Front of a toy robot's camera head. Origin: the neck's hinge, X forward, Y left, Z up.

- Rear shell: meets you at X 13, 79 wide, Z 7 to 86. Its screw columns end at X 20, at (±28, 73.5) and (±29, 21.5) in Y, Z.
- Lens ring, fitted from behind, centre Z 49: barrel 41.4 mm, flange 44.8 mm seating at X 44, ears with holes at Y ±27, front faces at X 40.3.
- Camera board: front at X 21.5, holes at (±29, 63) and (±29, 32).
- Mouth window, fitted from the front: 38 mm wide, Z 9.9 to 17, with a 27.8 x 4.2 mm block behind and a 1.2 mm hole in front of the microphone.
- Microphone: 4 mm, at (17.3, 13.6), behind the mouth.
- Neck: 28.4 mm wide, rises through the chin; at the 20 degree nod its front reaches X 22, where the head must stop.

Children push the top edge back with 30 N. We make 100,000 heads a year.

Lens ring, camera board, mouth window and microphone all fix to this piece, so I mould it in ABS as a deep cup with a 1.8 mm wall and put all its bosses inside, pointing back. One core then forms them, and no screw shows in front.

The cup narrows from the seam to its front at X 51: about 8 mm a side and 17 mm at the brow. That gives the deep walls their draft.

The lens ring enters a tube of 42 mm bore whose rear end, at X 44, is the seat for its flange. Four bosses reach back to X 20 for the rear shell, four to the camera board and two to the ring's ears. They stand on radii of 0.5 mm.

The mouth is a recess down to X 38, so the window lies sheltered. The microphone has its own 4.1 mm socket behind it, with a 1.2 mm sound hole. A notch in the chin lets the neck through, and its front edge at X 22 is the nod stop.

CAD program (build123d, mm):

```python
"""Face."""

import functools
import math
from build123d import *

WALL = 1.8
DRAFT = 1.0
CORNER, ROOT = WALL / 2, 0.5  # inside radii: where walls meet, and at the roots of ribs and bosses
SHUT_OFF = 4  # the lean of edges and steps along which the halves of a mould shut on each other
SCREW = dict(d=2.6, length=8, head=4.9, height=2.16, pilot=2.1, clear=2.9, boss=5.5, well=5.4, flange=1.8)
SMALL = dict(d=2.2, length=6.5, head=4.2, height=1.83, pilot=1.75, clear=2.5, boss=4.6, well=4.7, flange=1.4)
BOARD_THICK = 1.6
NECK_HALF = 14.2
HEAD_HALF, HEAD_Z, HEAD_X = 39.5, (7, 86), (51, 13, -19, -59)  # face, seam, back, horn tips
EYE_Z, EYE_R, MOUTH_Z, MOUTH_HALF, MOUTH_X = 49, 21, (9.6, 17.6), 20, 38
HEAD_SCREWS = [(28, 73.5), (-28, 73.5), (29, 21.5), (-29, 21.5)]
CAMERA_BOARD, CAMERA_SCREWS = (19.9, 33, 27, 68), [(way * 29, EYE_Z + rise) for way in (1, -1) for rise in (14, -17)]
BEZEL_SCREWS = [(way * 27, EYE_Z) for way in (1, -1)]
FACE_NOTCH = 22
BEZEL_X = 44
MICROPHONE, MICROPHONE_D = (17.3, sum(MOUTH_Z) / 2), 4


def spot(axis, a, b, h):
    """The point (a, b) of an outline, at h along its axis."""
    return {"z": Vector(a, b, h), "y": Vector(a, h, b), "x": Vector(h, a, b)}[axis]


def rect(a0, a1, b0, b1, radius=0):
    return [(a0, b0, radius), (a1, b0, radius), (a1, b1, radius), (a0, b1, radius)]


def paired(half, across=1):
    """A symmetric outline from its half; across is the coordinate that changes sign."""
    return half + [tuple(-v if k == across else v for k, v in enumerate(c)) for c in half[::-1] if c[across]]


def outline(corners, h=0, axis="z", inset=0, least=0.2):
    """The sketch of an outline, moved inward by inset; a rounded corner keeps the least radius."""
    points = [Vector(*c[:2]) for c in corners]
    ways = [(q - p).normalized() for p, q in zip(points, points[1:] + points[:1])]
    sense = math.copysign(1, sum(p.cross(q).Z for p, q in zip(points, points[1:] + points[:1])))
    runs = []
    for corner, point, before, after in zip(corners, points, ways[-1:] + ways, ways):
        turn = math.atan2(before.cross(after).Z, before.dot(after))
        point += Vector(0, 0, sense).cross(before + after) * (inset / (1 + before.dot(after)))
        if len(corner) < 3 or not corner[2]:
            runs.append([point])
            continue
        radius = max(corner[2] - inset * sense * math.copysign(1, turn), least)
        reach = radius * math.tan(abs(turn) / 2)
        runs.append([point - before * reach, point + (after - before).normalized() * (radius / math.cos(turn / 2) - radius), point + after * reach])
    runs, edges = [[spot(axis, p.X, p.Y, h) for p in run] for run in runs], []
    for run, following in zip(runs, runs[1:] + runs[:1]):
        if len(run) == 3:
            edges.append(Edge.make_three_point_arc(*run))
        if (following[0] - run[-1]).length > 1e-5:
            edges.append(Edge.make_line(run[-1], following[0]))
    return Face(Wire(edges))


def profile(corners, inset=0):
    """The half section (radius, z) of a round piece, to revolve about Z."""
    return outline(corners, 0, "y", inset)


def prism(corners, start, end, axis="z", inset=0, taper=DRAFT, edge=0):
    """An extrusion that is widest at start and draws in toward end, where its edge may be rounded."""
    way = spot(axis, 0, 0, end - start)
    solid = Solid.extrude(outline(corners, start, axis, inset, 0.2 + way.length * math.tan(math.radians(taper))), way)
    if taper:
        sides = solid.faces().sort_by(Axis((0, 0, 0), way))[1:-1]
        solid = solid.draft(sides, Plane(spot(axis, 0, 0, start), z_dir=way), taper)
    return solid.fillet(edge, solid.faces().sort_by(Axis((0, 0, 0), way))[-1].edges()) if edge else solid


def turned(corners, at=(0, 0), axis="z", inset=0):
    """A body of revolution from its half section (radius, place along the axis)."""
    corners = [(c[0] or -inset, *c[1:]) for c in corners]
    return Solid.revolve(profile(corners, inset), 360, Axis.Z).transform_shape(Plane(spot(axis, *at, 0), spot(axis, 1, 0, 0), spot(axis, 0, 0, 1)).reverse_transform)


def cone(at, d, start, end, axis="z", taper=0.6, edge=0):
    """A pin or bore that is d across at its end, and wider by its draft at its start."""
    return turned([(0, start), (d / 2 + abs(end - start) * math.tan(math.radians(taper)), start), (d / 2, end, edge), (0, end)], at, axis)


def put(*solids, pair=False, within=None, mode=Mode.ADD):
    """Adds features to the piece in hand; pair repeats them on the right side, within trims them to a body."""
    solids = [*solids, *(s.mirror(Plane.XZ) for s in solids if pair)]
    add([part for s in solids for part in (s & within if within else s).solids()], mode=mode)


def cut(*solids, pair=False):
    put(*solids, pair=pair, mode=Mode.SUBTRACT)


def bends(body):
    """Each edge of a body with the sine of the bend across it, which is positive in an inside corner."""
    sides = {}
    for face in body.faces():
        for edge in face.edges():
            sides.setdefault(edge, []).append((face.normal_at(edge @ 0.5), edge % 0.5))
    return [(edge, normal.cross(run).dot(other[0][0])) for edge, ((normal, run), *other) in sides.items() if other]


def blend(piece, radius, where):
    """Rounds the inside corners of the piece in hand; where picks them by their middles."""
    fillet([edge for edge, bend in bends(piece.part) if bend > 0.05 and where(edge @ 0.5)], radius)


def round_bosses(points, axis="z", reach=(1.5, 3.5)):
    """Picks the corners round bosses, and leaves those in their holes."""
    return lambda at: any(reach[0] < (at - spot(axis, *point, 0)).cross(spot(axis, 0, 0, 1)).length < reach[1] for point in points)


def skin(body, at, axis, way):
    """Where a line along the axis leaves a body."""
    line = Axis(spot(axis, *at, 0), spot(axis, 0, 0, way))
    return way * max(point.dot(line.direction) for point, _ in body.find_intersection_points(line))


def pilots(points, joint, depth, axis="z", screw=SCREW):
    """Drafted holes with a lead-in, for screws that form their own thread; depth is signed."""
    way, r = math.copysign(1, depth), screw["pilot"] / 2
    section = [(0, joint - way), (screw["d"] / 2, joint - way), (screw["d"] / 2, joint), (r, joint + 0.4 * way), (r - 0.01 * abs(depth), joint + depth), (0, joint + depth)]
    return [turned(section, at, axis) for at in points]


def bosses(points, joint, root, axis="z", screw=SCREW, within=None):
    """Screw bosses from the joint face to their root; within a mid-wall body they end where they meet it."""
    way = math.copysign(1, root - joint)
    roots = [skin(within, at, axis, way) if within else root for at in points]
    put(*[cone(at, screw["boss"], r + way * 4 * bool(within), joint, axis) for at, r in zip(points, roots)], within=within)
    cut(*[hole for at, r in zip(points, roots) for hole in pilots([at], joint, way * min(abs(r - joint) - 0.5, 9 * screw["pilot"]), axis, screw)])


def holes(points, d, start, end, axis="z"):
    return [cone(at, d, start, end, axis, 0) for at in points]


HEAD_SECTION = paired([(HEAD_HALF - 10, HEAD_Z[0], 5), (HEAD_HALF, HEAD_Z[0] + 11, 6), (HEAD_HALF, HEAD_Z[1] - 6.5, 4.5), (HEAD_HALF - 6.5, HEAD_Z[1], 4.5)], 0)


@functools.cache
def face_body(inset):
    """A loft from the seam to the front, along which the sides, the chin and, most of all, the brow draw in."""
    front, seam = HEAD_X[:2]
    sections = []
    for k in range(13):
        t = k / 12
        run = t * (2 - t) - 0.05 * t * t * (1 - t)
        side, top = 0.9 * run + 7.1 * t ** 4, 3 * run + 14 * t ** 3
        corners = [(math.copysign(abs(a) - side * (1 if abs(a) == HEAD_HALF else 0.7), a), b - top * (1 if b == HEAD_Z[1] else 0.85) if b > 45 else b + side * (0.9 if b == HEAD_Z[0] else 0.65), r) for a, b, r in HEAD_SECTION]
        sections.append(outline(corners, seam + run * (front - seam - inset), "x", inset * (1 - 0.6 * t ** 4)).outer_wire())
    return Solid.make_loft(sections)


def chin_notch():
    """It passes the neck, and its end stops the head's nod."""
    return prism(rect(-NECK_HALF - 1.2, NECK_HALF + 1.2, -20, 10.5, 0.5), HEAD_X[1], FACE_NOTCH, "x", taper=SHUT_OFF)


front, seam = HEAD_X[:2]
low, high = MOUTH_Z
mouth = paired([(MOUTH_HALF + 5, 2), (MOUTH_HALF + 4, low), (MOUTH_HALF - 0.5, high, 2)], 0)
inside = face_body(WALL / 2)
with BuildPart() as face:
    add(face_body(0))
    cut(face_body(WALL) - prism(mouth, front + 1, MOUTH_X - WALL, "x", -WALL))
    cut(prism(mouth, front + 1, MOUTH_X, "x"))
    put(prism(rect(-MOUTH_HALF - 4.8, MOUTH_HALF + 4.8, low - 2.05, low, 0.5), MOUTH_X - 1, front - 2.5, "x"), prism(rect(-MOUTH_HALF - 5.2, MOUTH_HALF + 5.2, low - 2.35, low - 1), FACE_NOTCH + 1, MOUTH_X - 0.5, "x"))
    put(cone((0, EYE_Z), 2 * EYE_R + 3, front - 1, BEZEL_X, "x"))
    blend(face, CORNER, lambda at: at.Z > EYE_Z - EYE_R - 3)
    blend(face, ROOT, lambda at: at.X < MOUTH_X - 1 and abs(at.Y) < 1)
    put(cone(MICROPHONE, MICROPHONE_D + 2, MOUTH_X - 1, MOUTH_X - WALL - 2, "x"))
    cut(cone(MICROPHONE, MICROPHONE_D + 0.1, MOUTH_X - 5, MOUTH_X - WALL, "x"), *holes([MICROPHONE], 1.2, MOUTH_X - 3, MOUTH_X, "x"))
    bosses(HEAD_SCREWS, seam + 7, front, "x", within=inside)
    bosses(CAMERA_SCREWS, CAMERA_BOARD[0] + BOARD_THICK, front, "x", SMALL, inside)
    bosses(BEZEL_SCREWS, BEZEL_X - 3.7, front, "x", SMALL, inside)
    blend(face, ROOT, round_bosses([*HEAD_SCREWS, *CAMERA_SCREWS, *BEZEL_SCREWS], "x"))
    cut(turned([(0, front + 1), (EYE_R + 1.6, front + 1), (EYE_R, front - 0.8), (EYE_R - 0.2, BEZEL_X - 0.5), (0, BEZEL_X - 0.5)], (0, EYE_Z), "x"), prism(rect(-14, 14, low + 1.8, high - 1.8, 1), MOUTH_X + 0.5, MOUTH_X - 3, "x"))
    cut(chin_notch())

result = face.part
```
